- Lies between a feed screw's turning foot and the steel block that it pushes down; the force reaches 40 kN.
- The foot is 19 mm across, with a 5 mm hole in its middle.
- The block has a round seat, 15.875 mm in diameter. The washer is put in from above, through a slot of the same width.
- From the seat's floor to the lips that hold the foot down is 6.2 mm, and the foot itself takes 3 mm. The foot must still turn freely.
- Grease is pumped up through a 3 mm hole in the middle of the seat, and has to reach both the rubbing faces and the screw's hole.
- Turned by hand, a few turns for each pipe.
- 1,000 a year.

The slot limits the diameter, so I make it 15.7 mm, which drops in with a little play. Less the foot's hole, the edge chamfer and the grease furrow, about 149 mm² rub, and 40,000 / 149 = 268 MPa. That is too much for a soft washer under a turning foot, so it is O1 tool steel, hardened to 58 HRC and ground on both faces.

The height left beside the foot is 3.2 mm. A thickness of 3 mm leaves 0.2 mm for the foot to turn freely.

A 3 mm hole carries the grease straight on into the screw. From it a furrow 0.3 mm deep runs across the upper face and spreads grease under the foot. It stops short of the rim, so the grease is pressed between the faces and doesn't run straight out at the side.

CAD program (FreeCAD, mm):

```python
"""Thrust washer."""

import math

import FreeCAD as App
import Part
from FreeCAD import Vector

GREASE_D = 3
THRUST_D = 15.7
THRUST_T = 3
FURROW_D, FURROW_L, FURROW_DEPTH = 1.587, 12, 0.3  # spreads grease over the thrust washer

furrow_r = FURROW_D / 2
arc_mid = furrow_r * math.sqrt(0.5)
furrow_z = THRUST_T + furrow_r - FURROW_DEPTH

left_tip = Vector(-FURROW_L / 2 - furrow_r, 0, furrow_z)
left_mid = Vector(-FURROW_L / 2 - arc_mid, arc_mid, furrow_z)
left_top = Vector(-FURROW_L / 2, furrow_r, furrow_z)
right_top = Vector(FURROW_L / 2, furrow_r, furrow_z)
right_mid = Vector(FURROW_L / 2 + arc_mid, arc_mid, furrow_z)
right_tip = Vector(FURROW_L / 2 + furrow_r, 0, furrow_z)

profile = Part.Wire([
    Part.Arc(left_tip, left_mid, left_top).toShape(),
    Part.LineSegment(left_top, right_top).toShape(),
    Part.Arc(right_top, right_mid, right_tip).toShape(),
    Part.LineSegment(right_tip, left_tip).toShape(),
])
furrow = Part.Face(profile).revolve(Vector(0, 0, furrow_z), Vector(1, 0, 0), 360)

washer = Part.makeCylinder(THRUST_D / 2, THRUST_T)
top_edges = [e for e in washer.Edges if e.BoundBox.ZMin > THRUST_T / 2]
washer = washer.makeChamfer(0.3, top_edges)
washer = washer.cut(Part.makeCylinder(GREASE_D / 2, THRUST_T))
washer = washer.cut(furrow)

result = washer
Part.show(result)
```
